Design the rear panel of a small cabinet drawer. Besides closing the box, it carries a turning stop that keeps the drawer from being pulled out. Heights count from the drawer's bottom edge.

- The side walls' inner faces are 109 mm apart. Each has an upright housing 12.2 mm wide and 3 mm deep over its full height.
- The drawer floor is 4 mm thick, with its underside at 8 mm, and runs 3.8 mm past the panel's front face.
- The stop bears on the panel's front face and turns about a point at 77.5 mm, on the centreline. Its 4 mm wood screw reaches 9.3 mm into the panel.
- A 200 N tug pushes the stop rearwards, somewhere between 93.5 and 100.5 mm up.
- The opening's upper edge is at 93.5 mm, and the panel must pass under it.
- Hidden in use; cost matters.

A hidden flat panel at low cost points to MDF. Stock 12 mm board fills the 12.2 mm housings with 0.2 mm for glue, and a width of 109 + 2 × 3 = 115 mm reaches their floors.

The height is 92 mm, 1.5 mm under the opening's edge. Every millimetre of height helps, because the stop tips over the panel's top edge. The tug acts at most 8.5 mm above that edge and the screw sits 14.5 mm below it, so the screw is pulled with 200 × 8.5/14.5 = 117 N at worst. A 2.8 mm pilot hole goes right through for it.

In bending, even if only the upper half works, the stress is 200 × 115/4 over 46 × 12²/6, about 5 MPa, which is low for MDF.

The floor sits in a groove 4.2 mm wide and 4 mm deep, which leaves 8 mm of board behind it.

The model, in CadQuery:

```python
"""Small back."""

import cadquery as cq

SMALL = (136, 95)
GLUE = 0.2
PILOT = {3: 2.1, 3.5: 2.5, 4: 2.8}
GAP = 1.5
BOX_T = 12
DADO = 3
FLOOR_T, FLOOR_UP, FLOOR_IN = 4, 8, 4
BUTTON_DOWN = 16


def front_size(opening):
    return opening[0] - 2 * GAP, opening[1] - 2 * GAP


def floor_groove(opening):
    """Height of the groove for a drawer's floor, from the drawer's middle."""
    return FLOOR_UP + (FLOOR_T + GLUE - front_size(opening)[1]) / 2


opening = SMALL

w, h = front_size(opening)
board = (
    cq.Workplane("XY")
    .rect(w - 2 * (BOX_T - DADO), h)
    .extrude(-BOX_T)
    .moveTo(0, floor_groove(opening))
    .rect(w, FLOOR_T + GLUE)
    .cutBlind(-FLOOR_IN)
    .moveTo(0, opening[1] / 2 - BUTTON_DOWN)
    .hole(PILOT[4])
)

result = board
```
